A vertical shaft must carry the pull of a steering lever, on top of a gearbox, down to two fingers inside it.

Depths count from the case's top face. A 25 mm bore runs down to about 107 mm. The two fingers, 12 mm thick, sit at 108.8 to 120.8 and 196.8 to 208.8 mm, with a spacer tube between them. Below, a blind 20 mm bore begins at 210 mm and ends at 219.8 mm. The lever, 12 mm thick, lies on the top face. Lever and fingers have 20 mm square holes with 3.5 mm corner radii.

The shaft is put in from above after the fingers are in place. It must not lift out, and the lever must be removable. It turns through less than 10 degrees and carries 225 N m. Oil inside, rain and mud outside. We use 400 a year.

Because it goes in from above, each step inside the case must be smaller than the last. I start with a 24.95 mm journal in the long bore, then a 19.9 mm square through both fingers, then a 19.9 mm round foot that passes their square holes and turns in the blind bore. The fingers are thus supported directly above and below.

The square is the weakest in torsion: 225 N m / (0.208 × 19.9³) is about 140 MPa. Quenched and tempered 42CrMo4 takes that easily. I turn the shaft from bright bar, grind the journals and mill the squares; their corners are turned to 24 mm so that they clear the holes' radii.

A second square on top drives the lever. It ends 0.5 mm below the lever's upper face, so a washer and M8 screw clamp the lever. An O-ring groove 12 mm below the case's top keeps oil in and water out. A 4 mm cross hole at the lower finger takes a pin, which stops the shaft from lifting.

CAD program (CadQuery, mm):

```python
"""Lever shaft. z runs up its axis; the case's top face, from which the brief counts depths, is at z = 110."""

import math
import cadquery as cq


def polar(r, angle, about=(0, 0)):
    return (about[0] + r * math.cos(math.radians(angle)), about[1] + r * math.sin(math.radians(angle)))


STEER_PINION, FINAL_GEAR = (2.5, 27, 0.45), (2.5, 73, -0.45)


def centres(a, b):
    return a[0] * ((a[1] + b[1]) / 2 + a[2] + b[2])


STEER_WAY = 203
STEER = polar(centres(STEER_PINION, FINAL_GEAR), STEER_WAY)
FORK_PIN_D = 4
FINGER_T = 12
FINGER_GAP = 76
LEVER_D = 25
LEVER_T = 12
LEVER_SQUARE = 20
SQUARE_R = 12
FINGER_TOP, FINGER_BOTTOM = STEER[1] + FINGER_GAP / 2 + FINGER_T, STEER[1] - FINGER_GAP / 2 - FINGER_T
LEVER_FOOT_D = 20
LEVER_FOOT_L = 10
CASE_TOP = 110


def groove(r, floor, z, width):
    return [(r, z), (floor, z), (floor, z + width), (r, z + width)]


LEVER_R, LEVER_TOP, LEVER_RING_AT, LEVER_RING = LEVER_D / 2 - 0.025, CASE_TOP + LEVER_T - 0.5, CASE_TOP - 12, (10.9, 2.7)  # groove for an O-ring 21 x 2
LEVER_FOOT_R, LEVER_FOOT = LEVER_FOOT_D / 2 - 0.05, FINGER_BOTTOM - LEVER_FOOT_L  # the lower journal
LEVER_SHAFT = [
    (0, LEVER_FOOT),
    (LEVER_FOOT_R - 0.8, LEVER_FOOT),
    (LEVER_FOOT_R, LEVER_FOOT + 0.8),
    (LEVER_FOOT_R, FINGER_BOTTOM),
    (SQUARE_R - 0.5, FINGER_BOTTOM),
    (SQUARE_R, FINGER_BOTTOM + 0.5),
    (SQUARE_R, FINGER_TOP),
    (LEVER_R, FINGER_TOP + 0.6),
    *groove(LEVER_R, LEVER_RING[0], LEVER_RING_AT - LEVER_RING[1] / 2, LEVER_RING[1]),
    (LEVER_R, CASE_TOP),
    (SQUARE_R, CASE_TOP),
    (SQUARE_R, LEVER_TOP - 0.5),
    (SQUARE_R - 0.5, LEVER_TOP),
    (4, LEVER_TOP),
    (4, LEVER_TOP - 18),
    (3.4, LEVER_TOP - 18),
    (3.4, LEVER_TOP - 22),
    (0, LEVER_TOP - 23.2),
]
LEVER_SQUARES = [(FINGER_BOTTOM, FINGER_TOP), (CASE_TOP, LEVER_TOP)]
FINGER_PIN_AT = FINGER_BOTTOM + FINGER_T / 2  # the lower finger is pinned: it carries the spacer and the upper one, which keeps the shaft from lifting out

shaft = cq.Workplane("XZ").polyline(LEVER_SHAFT).close().revolve(360, (0, 0), (0, 1))
for low, high in LEVER_SQUARES:
    shaft = shaft.cut(
        cq.Workplane("XY", origin=(0, 0, low))
        .circle(LEVER_D)
        .rect(LEVER_SQUARE - 0.1, LEVER_SQUARE - 0.1)
        .extrude(high - low)
    )
shaft = shaft.cut(
    cq.Workplane("XZ", origin=(0, 0, FINGER_PIN_AT)).circle(FORK_PIN_D / 2).extrude(LEVER_D, both=True)
)

result = shaft
```
